A table top tilts on one arm while a second 22 mm steel arm, parallel to it and 14 mm below the board at its axis, moves outward under the board by up to 29.3 mm at 24°; this part holds the board to that second arm and ends the tilt there. The arm can sit 2 mm further in through welding tolerance, can skew by 3.5° as it moves, and starts 45 mm from the board's outer edge. Loads are 130 N on to the arm and 25 N of lift, and two 9 mm buttons, 28.5 mm apart and 8 mm proud of the arm's underside, must stay engaged at every angle. The board is 15 mm MDF with a 1 mm band round its edge, which the 45 mm includes, moulds may have no slides, and 20,000 are needed yearly.

The arm needs a long slot, not a ring. I hang a strap from a 3 mm plate, with room from 2 mm inside the level position to the full 29.3 mm outside it, where its end wall stops the arm. The plate ends 0.5 mm inside the board's edge.

A parallel floor could pinch a skewed arm. This floor falls away outward, at 18° for the first 8 mm and then at 5°, which limits how far the board can be lifted. I expect it to run freely up to a friction of 0.3, to be tested.

The arm rests on rails either side of an opening in the plate, through which the mould's core forms the strap. The strap tapers to fit between the buttons.

PA6-GF30 gives stiffness. One 3.5 mm screw sits inboard. The two outer ones stand in the rails, 10.5 mm, or three diameters, from the MDF's edge, so they don't split it.

CAD program (CadQuery, mm):

```python
"""Slide loop. Lets the far arm move outward as the top tilts"""

from math import cos, radians, tan
import cadquery as cq

SPACING = 310
INNER_D = 22
DRAFT = 1
ROOT_R = 0.6
TOP_W = 400
BAND_T = 1
CLIP_W, CLIP_T = 21, 3
CLIP_PLAY, SHUT_OFF = 0.3, 2
LUG_R, LUG_Y, RAIL_W = 5.5, 21, 5
EAR_X, EAR_Y = 16, 33.5  # the loop's outer screws stand in its rails, three diameters from the board's edge
SCREW_D = 3.5
SCREW_CLEAR_D = 3.8
TILT = 24  # the loops end at the board's edge
LOOP_SLACK = 2  # takes up the welded base's tolerance
LOOP_RAMP = 18  # the floor falls away outward, so an arm that swivels on its loose leg is pushed on and not pinched
LOOP_KNEE, LOOP_EASE = 8, 5  # past the knee the top's own slope does the pushing, and the floor eases to keep the top down
LOOP_END = (TOP_W - SPACING - BAND_T) / 2
LOOP_TRAVEL = SPACING / cos(radians(TILT)) - SPACING
LOOP_FLOORS = [(-LOOP_SLACK, 0, LOOP_RAMP), (LOOP_KNEE - LOOP_SLACK, LOOP_KNEE * tan(radians(LOOP_RAMP)), LOOP_EASE)]
LOOP_STRAP = (-LOOP_SLACK, LOOP_TRAVEL - CLIP_PLAY, LOOP_FLOORS)
LOOP_SCREWS = [(0, -LUG_Y - LOOP_SLACK), (-EAR_X, EAR_Y), (EAR_X, EAR_Y)]


def strap(y0, y1, floors, grow=0.0):
    """The room of an arm that lies under the plate and moves from y0 to y1, grown by a wall; drafted on all sides.
    Each stretch of floor is (y where it starts, how far it has fallen there, its slope)."""
    r, axis, lean = INNER_D / 2 + CLIP_PLAY + grow, CLIP_T + INNER_D / 2, tan(radians(DRAFT))

    # the path of the arm's axis: down the floors, then up both drafted ends to well above the plate
    y, fall, slope = floors[-1]
    ramp = tan(radians(slope))
    last_fall = (fall + (y1 - y) * ramp) / (1 + lean * ramp)
    rise = (axis + INNER_D) * lean
    path = [(y, -axis - fall) for y, fall, _ in floors]
    path += [(y1 - last_fall * lean, -axis - last_fall), (y1 + rise, INNER_D), (y0 - rise, INNER_D)]
    room = cq.Workplane("YZ").polyline(path).close().offset2D(r).extrude(CLIP_W, both=True)

    depth = 2 * INNER_D
    top, bottom = CLIP_W / 2, CLIP_W / 2 - depth * tan(radians(SHUT_OFF))
    sides = (
        cq.Workplane("XZ")
        .polyline([(-top, 0), (-bottom, -depth), (bottom, -depth), (top, 0)])
        .close()
        .extrude(TOP_W, both=True)
    )
    return room.intersect(sides)


sizes = LOOP_STRAP
width = 2 * (EAR_X + LUG_R)
end = LOOP_END
screws = LOOP_SCREWS

outside, inside, start = strap(*sizes, CLIP_T), strap(*sizes), screws[0][1] - LUG_R
plate = (
    cq.Workplane("XY", origin=(0, (start + end) / 2, 0))
    .sketch()
    .rect(width, end - start)
    .vertices()
    .fillet(RAIL_W)
    .finalize()
    .extrude(-CLIP_T, taper=SHUT_OFF)
)
roots = cq.selectors.BoxSelector((-1, start + 1, -CLIP_T - 0.1), (1, end - 0.5, -CLIP_T + 0.1))
clip = outside.union(plate).edges("|X").edges(roots).fillet(ROOT_R).cut(inside)

# the screws enter from below
clip = (
    clip.copyWorkplane(cq.Workplane("YX", origin=(0, 0, -CLIP_T)))
    .pushPoints([(y, x) for x, y in screws])
    .cskHole(SCREW_CLEAR_D, 2 * SCREW_D, 90)
)

result = clip
```
